The top front of a pool robot is also its carrying handle. Datum: floor under the front axle; x across, y rearward, z up.

- Follow the supplied crown surface (z about 290 on the centreline) and body side surface. The shell's edge lies 6.15 mm under the crown.
- Leave a 0.3 mm seam to the lid. The seam's middle runs through (±190, 130), (±155, 116), (±110, 103), (±62, 96) and (±49, 66), with corner radii of 150, 150, 8 and 3 mm at the last four.
- Seat on two shell wells at (±104, 3.5), z 234.6, and two at (±108, 58), z 245.6; each well is 9.4 mm across at its floor. 4.2 mm thread-forming screws come up from below.
- The cowl's rim lies 13.5 mm under the crown. Its hollow is 183 mm wide at the top and reaches back to y 68; fingers must pass down into it.
- Carry 200 N upward at (0, 1.5).
- Stand sun and pool water, and trap no air.
- 30,000 a year.

A visible piece that lives in the sun and carries the machine suits moulded ASA. The top is only 2.8 mm thick, so bending stiffness comes from depth: three cross ribs, 2.3 mm thick at the root, reach down to 13.35 mm under the crown and stop 0.15 mm above the cowl.

The hand hole is about 166 mm wide. In the middle the lid's tongue, about 100 mm wide, closes its rear, 45 mm from its front. Elsewhere a 2.6 mm lip is turned down round it, so the fingers close on a full bar and not on a thin edge.

Four bosses stand on the given seats. The front pair lies 2 mm behind the line of the pull, so it takes the whole 200 N and 7 N more, with little tilting; the rear pair is only pressed onto its seats. Their pilots are 3.3 mm for the 4.2 mm screws.

Four 8 x 1.8 mm slots let the air out: one in the strip between the front rim and the first rib, and one in each of the three bays behind it. They lie on the centreline, where the top is highest, at y -12, -2.2, 5.2 and 14. With a slot in the foremost bay alone, the two bays behind it would keep pockets up to 10.5 mm deep while the robot lies level, down to the ribs' lower edges, and the strip one of at least 3 mm, down to the rim's. The slots run along the bar and take 7.2 mm of its 42 mm width, so they cost it little strength. All of this draws straight up and down, so the mould needs no slides. Roots are rounded by 0.8 mm.

The model, in build123d:

```python
"""Handle cap."""

import math
from functools import cache
from build123d import *

DRAFT = 0.7
WALL = 2.6
ROUND, ROOT = WALL / 2, 0.8  # radii of the inside corners between walls, and at the roots of ribs and bosses
PILOT = 3.3


def polar(radius, angle, centre=(0, 0)):
    return centre[0] + radius * math.cos(math.radians(angle)), centre[1] + radius * math.sin(math.radians(angle))


RISE, BAND_Z, WIDEST_Y = math.tan(math.radians(16)), 154, 100
SKIN = [(-95, -58, 358, 186, 3.3, 4.6, 0.07), (-40, -48, 346, 182, 3.5, 4.5, 0.10), (0, -40, 335, 177, 3.6, 4.4, 0.14),
        (27, -34, 315, 166, 3.7, 4.2, 0.16), (54, -28, 289, 155, 3.7, 4.0, 0.16), (90, -23, 249, 149, 3.5, 3.9, 0.15),
        (155, -20, 185, 141, 3.0, 3.8, 0.13)]
CROWN = [(-50, 289, 46, 2.5), (20, 290, 48, 2.4), (70, 288, 47, 2.2), (120, 288, 40, 2.3), (180, 289, 28, 2.5),
         (240, 292, 19, 3), (300, 293, 14, 3), (350, 292, 12, 3)]
SKIN_WALL, TOP_WALL, TOP_RIM, SEAM = 3.3, 2.8, 6, 0.15  # the pump draws from the hull, so its seams and laps are kept close
HAND_HOLE = (84, 24, 68)  # half width, front, rear
LID_EDGE = [(190, 130), (155, 116), (110, 103), (62, 96), (49, 66)]
FRONT_POST, FRONT_POST_Z = (104, 3.5), 232
COWL_SCREW, COWL_SCREW_Z, COWL_DEPTH = (108, 58), 243, 13.5  # its rim lies so far under the crown


def spot(axis, level, u, v):
    """A point at a level along an axis; u, v are the two other coordinates in the order x, y, z."""
    return Vector({"X": (level, u, v), "Y": (u, level, v), "Z": (u, v, level)}[axis])


def lean(length, draft=DRAFT):
    return abs(length) * math.tan(math.radians(draft))


def rect(u0, u1, v0, v1, r=0):
    return [(u0, v0, r), (u1, v0, r), (u1, v1, r), (u0, v1, r)]


def around(centre, half_u, half_v, r=0):
    return rect(centre[0] - half_u, centre[0] + half_u, centre[1] - half_v, centre[1] + half_v, r)


def both(half):
    """A symmetric outline from its +u half."""
    return [*half, *((-p[0], *p[1:]) for p in reversed(half) if p[0])]


def pair(place):
    return [place, (-place[0], place[1])]


def outline(axis, level, points, inset=0.0):
    """A closed wire through (u, v) or (u, v, corner radius), set in by inset."""
    flat = [Vector(p[0], p[1]) for p in points]
    sense = math.copysign(1, sum(a.cross(b).Z for a, b in zip(flat, flat[1:] + flat[:1])))
    corners = []
    for k, p in enumerate(flat):
        come, go = (p - flat[k - 1]).normalized(), (flat[(k + 1) % len(flat)] - p).normalized()
        turn = math.atan2(come.cross(go).Z, come.dot(go)) * sense
        tip = p + Vector(-come.Y - go.Y, come.X + go.X) * (sense * inset / (1 + come.dot(go)))
        r = max(points[k][2] - inset * math.copysign(1, turn), 0.2) if any(points[k][2:]) else 0
        back = r * math.tan(abs(turn) / 2)
        run = [tip - come * back, tip + (go - come).normalized() * (r / math.cos(turn / 2) - r), tip + go * back] if r else [tip]
        corners.append([spot(axis, level, q.X, q.Y) for q in run])
    edges = []
    for run, following in zip(corners, corners[1:] + corners[:1]):
        edges += [Edge.make_three_point_arc(*run)] if len(run) == 3 else []
        edges.append(Edge.make_line(run[-1], following[0]))
    return Wire(edges)


def prism(axis, root, end, points, draft=DRAFT, inset=0.0):
    """An outline extruded from root to end, narrowing by the draft."""
    first = outline(axis, root, points, inset)
    if not draft:
        return Solid.extrude(Face(first), spot(axis, end - root, 0, 0))
    return Solid.make_loft([first, outline(axis, end, points, inset + lean(end - root, draft))], ruled=True)


def turned(axis, centre, profile):
    """A profile of (radius, level) or (radius, level, corner radius) revolved about an axis."""
    points = [(level, centre[0] + r, *corner) if axis == "X" else (centre[0] + r, level, *corner) for r, level, *corner in profile]
    face = Face(outline("Y" if axis == "Z" else "Z", centre[1], points))
    return Solid.revolve(face, 360, Axis(spot(axis, 0, *centre), spot(axis, 1, 0, 0)))


def peg(axis, root, end, centre, d, draft=DRAFT):
    """A boss, pin or hole, d across at its root."""
    return turned(axis, centre, [(0, root), (d / 2, root), (d / 2 - lean(end - root, draft), end), (0, end)])


def pilot(axis, mouth, end, centre, d=PILOT):
    """The hole of a thread-forming screw, with its lead-in."""
    step, r = math.copysign(0.6, end - mouth), d / 2 + 0.07
    return turned(axis, centre, [(0, mouth), (r + 0.45, mouth), (r, mouth + step), (r - lean(end - mouth, 0.55), end), (0, end)])


def cut(*solids):
    add(list(solids), mode=Mode.SUBTRACT, clean=False)


def join(*solids):
    add(list(solids), clean=False)


def keep(solid):
    add(solid, mode=Mode.INTERSECT, clean=False)


def common(a, b):
    return Compound(a.intersect(b).solids())


def blend(rows, at):
    """The row at a place between the given ones, on curves that never overshoot them."""
    rates = [[(v - u) / (b[0] - a[0]) for u, v in zip(a[1:], b[1:])] for a, b in zip(rows, rows[1:])]
    slopes = [rates[0], *([2 * p * q / (p + q) if p * q > 0 else 0 for p, q in zip(a, b)] for a, b in zip(rates, rates[1:])), rates[-1]]
    k = max(min(sum(row[0] <= at for row in rows) - 1, len(rows) - 2), 0)
    h = rows[k + 1][0] - rows[k][0]
    t = (at - rows[k][0]) / h
    return [(1 + 2 * t) * (1 - t) ** 2 * a + t * (1 - t) ** 2 * h * p + t * t * (3 - 2 * t) * b + t * t * (t - 1) * h * q
            for a, b, p, q in zip(rows[k][1:], rows[k + 1][1:], slopes[k], slopes[k + 1])]


def level(y, height=0.0):
    """The point (y, z) of a section plane."""
    return y, BAND_Z + height + RISE * y


def skin_point(height, angle, inset=0.0):
    if inset:
        here = skin_point(height, angle)
        along = skin_point(height, angle + 0.1) - skin_point(height, angle - 0.1)
        normal = along.cross(skin_point(height + 0.5, angle) - skin_point(height - 0.5, angle)).normalized()
        outward = along.cross(Vector(0, -RISE, 1)).normalized()
        return here - outward * (inset / outward.dot(normal))
    front, rear, half, full_front, full_rear, taper = blend(SKIN, height)
    u, v = polar(1, angle)
    n, depth, taper = (full_rear, rear - WIDEST_Y, taper) if v > 0 else (full_front, WIDEST_Y - front, 0)
    k = (abs(u) ** n + abs(v) ** n) ** (-1 / n)
    return Vector(half * k * u * (1 - taper * (k * v) ** 2), *level(WIDEST_Y + depth * k * v, height))


def skin_section(height, inset):
    edges = []
    for first, count in ((-162, 16), (-18, 24)):
        angles = [first + 9 * k for k in range(count + 1)]
        ways = [(skin_point(height, a + 0.5, inset) - skin_point(height, a - 0.5, inset)) * 9 for a in (angles[0], angles[-1])]
        edges.append(Edge.make_spline([skin_point(height, a, inset) for a in angles], ways, parameters=list(range(count + 1)), scale=False))
    return Wire(edges)


@cache
def skin(inset=0.0):
    """The smooth body, open-ended above and below."""
    return Solid.make_loft([skin_section(h, inset) for h in range(-92, 153, 12)])


def crown_z(x, y):
    top, drop, n = blend(CROWN, y)
    return top - drop * abs(x / 150) ** n


@cache
def crown(depth=0.0):
    """All that lies under the top surface, or under a surface so far beneath it."""
    sections = []
    for y in range(-66, 375, 40):
        points = []
        for x in range(-200, 201, 25):
            slope = crown_z(x + 0.5, y) - crown_z(x - 0.5, y)
            points.append(Vector(x, y, crown_z(x, y) - depth * math.hypot(1, slope)))
        feet = [points[-1], Vector(200, y, 40), Vector(-200, y, 40), points[0]]
        sections.append(Wire([Edge.make_spline(points, parameters=list(range(len(points)))), *(Edge.make_line(a, b) for a, b in zip(feet, feet[1:]))]))
    return Solid.make_loft(sections)


def lid_zone(inset):
    """The lid from above."""
    edge = [LID_EDGE[0], *((x, y, 150) for x, y in LID_EDGE[1:-2]), (*LID_EDGE[-2], 8), (*LID_EDGE[-1], 3)]
    return prism("Z", 150, 320, both([(LID_EDGE[0][0], 380), *edge]), 0, inset)


@cache
def top_rim():
    """The crown with its rim, from which handle cap and lid are cut."""
    with BuildPart() as top:
        add(skin(-0.5))
        keep(crown())
        cut(crown(TOP_RIM))
    return top.part


@cache
def top_room(inset=SKIN_WALL, depth=TOP_WALL):
    return common(skin(inset), crown(depth))


def hand_hole(inset=0.0):
    half, front, rear = HAND_HOLE
    return prism("Z", 300, 255, both([(0, front - 5, 300), (half, front + 2, 18), (half, rear, 18)]), 4, inset)


def cap_bosses():
    return [(at, z + WALL) for place, z in ((FRONT_POST, FRONT_POST_Z), (COWL_SCREW, COWL_SCREW_Z)) for at in pair(place)]


@cache
def make_handle_cap():
    with BuildPart() as bay:  # between the last rib and the hand hole's lip
        add(prism("Z", 292, 255, both([(90.1, 10.15, 1.5), (90.1, 29.8, 18), (87.9, 43.7, 18), (82.4, 53.3)]), -0.55))
        cut(hand_hole(-WALL))
        fillet(bay.edges(Select.NEW).filter_by(lambda edge: edge.bounding_box().size.Z > 1), ROUND)
    with BuildPart() as frame:  # three ribs carry the robot full of water
        add(prism("Z", 292, 255, both([(92.5, -7.15, 2.5), (92.5, 30, 20), (90.2, 44.5, 20), (84.5, 54.5), (70, 54.5)]), 0.55))
        cut(*(prism("Z", 292, 255, rect(-90.1, 90.1, y + 1.15, y + 6.35, 1.5), -0.55) for y in (-6, 1.5)), bay.part)
        join(hand_hole(-WALL))  # a lip is turned down round the hand hole, so that the bar fills the hand
        keep(crown(1))
        cut(crown(COWL_DEPTH - SEAM))
    with BuildPart() as cap:
        add(top_rim())
        cut(top_room())
        ceiling = cap.faces(Select.LAST).sort_by(SortBy.AREA)[-1]
        join(frame.part, *(common(peg("Z", z, 295, at, 7.8, -0.55), crown(1)) for at, z in cap_bosses()))
        fillet([*ceiling.edges(), *cap.edges(Select.NEW)], ROOT)
        cut(hand_hole(), *(prism("Z", 295, 280, around((0, y), 4, 0.9, 0.8)) for y in (-12, -2.2, 5.2, 14)))  # slots let the air out of the strip behind the front rim and of the three bays
        cut(lid_zone(-SEAM))
        cut(*(pilot("Z", z, crown_z(abs(x) + 2, y) - 3, (x, y)) for (x, y), z in cap_bosses()))
    return cap.part


result = make_handle_cap()
```
